We need a connecting rod that makes a toy's tail wag. At one end an acetal eccentric, 11.9 mm across, turns once a second with 2.2 mm throw. At the other an acetal pin, 3.95 mm across, sits on the tail's carrier. With the eccentric's centre on the crank's axis and the tail straight, the two centres are 31.9 mm apart.

The carrier swings ±10° about an axis square to its pin, so the pin tilts by that much in the rod. At the eccentric the rod has 4.4 mm of room between a gear case and the crank's flange. It may not be screwed or clipped; its neighbours keep it in place.

Wagging takes under 2 N. If a child holds the tail, the drive pushes with 65 N in mid-stroke before its clutch slips, and with up to about 130 N near the ends of the stroke, where the eccentric's lever is down to half its throw. The 0.3 mm of stroke left there goes into the give of the parts. Make 100,000 a year.

The held tail sets the strength, the tilting pin sets the shape. Acetal is stiff enough, so the rod is one flat moulding, 3 mm thick, with no bushes. Eccentric and pin are acetal too, and dry that pair squeaks and wears, so both eyes are greased at assembly.

The large eye is 12.3 mm in bore and 16 outside, the small one 8 mm outside. The shank is 4.4 x 3 mm, and 130 N puts only 10 MPa on it. Pushed endwise it would buckle at about 250 N, nearly twice that load. The walls of the large eye see about 12 MPa, those of the small one 13 MPa.

A plain hole would jam on the pin as the carrier swings. The small bore is therefore 4.3 mm at mid thickness and flares to 5 mm at both faces, 0.35 mm over a half thickness of 1.5. That allows 13° of tilt against the 10° needed.

The 3 mm thickness leaves room to both neighbours at the eccentric. The mould parts on the mid plane, which suits the two-way flare.

CAD program (CadQuery, mm):

```python
"""Tail rod. The small eye flares both ways, so that the carrier's pin can swing in it."""

import math
import cadquery as cq

LEAD = 0.3
PLAY = 0.3
HIP = (0, 145)
CRANK_REACH = 25
CRANK_HEADING = -38
TAIL_PIVOT = (50.5, 118)
TAIL_HEADING = -35
ECCENTRIC = 12
ROD_THICK = 3
ROD_PIN = 4
ROD_PIN_AT = -8.6


def polar(length, angle, start=(0, 0)):
    return start[0] + length * math.cos(math.radians(angle)), start[1] + length * math.sin(math.radians(angle))


def frame(origin, angle):
    """Turns (along, across, ...) of a slanted frame into the animal's side view: x toward its tail, y up."""
    return lambda along, across, *more: (*polar(across, angle + 90, polar(along, angle, origin)), *more)


CRANK = polar(CRANK_REACH, CRANK_HEADING, HIP)
at_tail = frame(TAIL_PIVOT, TAIL_HEADING)  # along the tail, up its axis
ROD_LENGTH = math.dist(CRANK, at_tail(0, ROD_PIN_AT))

half, r = ROD_THICK / 2, ROD_PIN / 2 + 0.15

small_eye = (
    cq.Workplane("XZ")
    .polyline([(0, -half), (r + 0.35, -half), (r, 0), (r + 0.35, half), (0, half)])
    .close()
    .revolve(360, (0, 0), (0, 1))
    .translate((ROD_LENGTH, 0, 0))
)

result = (
    cq.Workplane("XY")
    .circle(ECCENTRIC / 2 + 2)
    .extrude(half, both=True)
    .union(cq.Workplane("XY").box(ROD_LENGTH, 4.4, ROD_THICK, centered=(False, True, True)))
    .union(cq.Workplane("XY").center(ROD_LENGTH, 0).circle(ROD_PIN / 2 + 2).extrude(half, both=True))
    .faces(">Z")
    .workplane(origin=(0, 0, 0))
    .hole(ECCENTRIC + PLAY)
    .faces(">Z")
    .edges("%CIRCLE")
    .edges(cq.selectors.RadiusNthSelector(1))
    .chamfer(LEAD)
    .cut(small_eye)
)
```
